The piston of this air cylinder is split across its middle into two identical halves; please design the half. Measure from the plane where they meet.

Inside, the pair encloses a ring magnet, 32 × 22 × 3 mm, with a 0.5 mm steel disc on each face. The magnet is brittle and must carry no clamping force. Switches outside the barrel must sense its field.

Outside, the pair shares a split guide ring, 40 × 36 × 5 mm, and each half has its own lip seal, 40 × 32 × 3 mm. The barrel is 40 mm. The halves sit on an 8 mm rod stub, where each needs an 8 × 1.5 mm O-ring at its outer face. A sleeve with a 17 mm foot presses on that face with 10.5 kN, and a 36 mm rubber buffer lies against it.

Every millimetre of piston lengthens the whole cylinder. 2,000 halves a year.

Aluminium 6061-T6 lets the magnet's field out and is strong enough for the clamp. The halves are turned from bar, and the magnet's ring-shaped pocket is milled.

The pocket is 2.2 mm deep, against 2 mm for half the magnet and one disc, and 0.2 mm wider all round. The halves therefore meet on a hub inside the magnet and a rim outside it. The clamp presses hardest on the outer face: 10.5 kN over about 110 mm² under the sleeve's foot, or 95 MPa.

In length, the guide ring takes 2.6 mm of each half, a 1 mm land follows, then a 3.5 mm seal groove and a 1.4 mm lip: 8.5 mm. The groove clears the pocket by 1.4 mm.

The outside is 39.4 mm, so the guide ring touches the barrel and the metal does not. A recess 2.6 mm deep and 10.4 mm wide squeezes the O-ring onto the stub; its tapered mouth leads the ring in.

The part in CadQuery (millimetres):

```python
"""Piston half. One half of the piston; the face at z = 0 meets the other half and has the magnet's pocket."""

import cadquery as cq

LEAD_IN = 0.5  # chamfer round the outer face
EDGE_BREAK = 0.3  # chamfer of small edges and mouths
GROOVE_DEPTH = 1.2
STUB_D = 8
HALF_L, PISTON_D = 8.5, 39.4
MAGNET_BORE, MAGNET_D, MAGNET_T, DISC_T = 22, 32, 3, 0.5
MAGNET_PLAY = 0.4  # in each diameter and in the depth of both pockets together, so 0.2 a side; the halves meet inside and outside the magnet, so that the clamp doesn't crush it
RING_SEAT_D = 36
RING_W = 5
RING_PLAY = 0.2
CUP_SEAT_D = 32
CUP_GROOVE_AT = 3.6
CUP_GROOVE_W = 3.5
RECESS_DEPTH, RECESS_LEAD, RECESS_LEAD_L = 2.6, 0.4, 0.7  # for the O-ring on the stub
HUB_D, SHROUD_D, HUB_L = MAGNET_BORE - MAGNET_PLAY, MAGNET_D + MAGNET_PLAY, (MAGNET_T + MAGNET_PLAY) / 2 + DISC_T
RECESS_D = STUB_D + 2 * GROOVE_DEPTH


def piston_half_section():
    r, seat, land, c = PISTON_D / 2, RING_SEAT_D / 2, (RING_W + RING_PLAY) / 2, EDGE_BREAK
    groove = CUP_GROOVE_AT + CUP_GROOVE_W
    return [(seat - c, 0), (seat, c), (seat, land), (r, land), (r, CUP_GROOVE_AT),
            (CUP_SEAT_D / 2, CUP_GROOVE_AT), (CUP_SEAT_D / 2, groove), (r, groove), (r, HALF_L - LEAD_IN), (r - LEAD_IN, HALF_L)]


def recess_section():
    r = RECESS_D / 2
    return [(r + RECESS_LEAD, HALF_L), (r, HALF_L - RECESS_LEAD_L), (r, HALF_L - RECESS_DEPTH), (0, HALF_L - RECESS_DEPTH)]


magnet_pocket = cq.Workplane("XY").circle(SHROUD_D / 2).circle(HUB_D / 2).extrude(HUB_L)
stub_hole = cq.Workplane("XY").circle(STUB_D / 2).extrude(HALF_L)

half = (
    cq.Workplane("XZ")
    .polyline([(0, 0), *piston_half_section(), *recess_section()])
    .close()
    .revolve(360, (0, 0, 0), (0, 1, 0))
    .cut(magnet_pocket)
    .cut(stub_hole)
)

# the mouth of the stub's hole and both rims of the magnet's pocket
rims = sorted(half.faces("<Z").edges("%CIRCLE").vals(), key=lambda e: e.radius())[:3]
result = half.newObject(rims).chamfer(EDGE_BREAK)
```
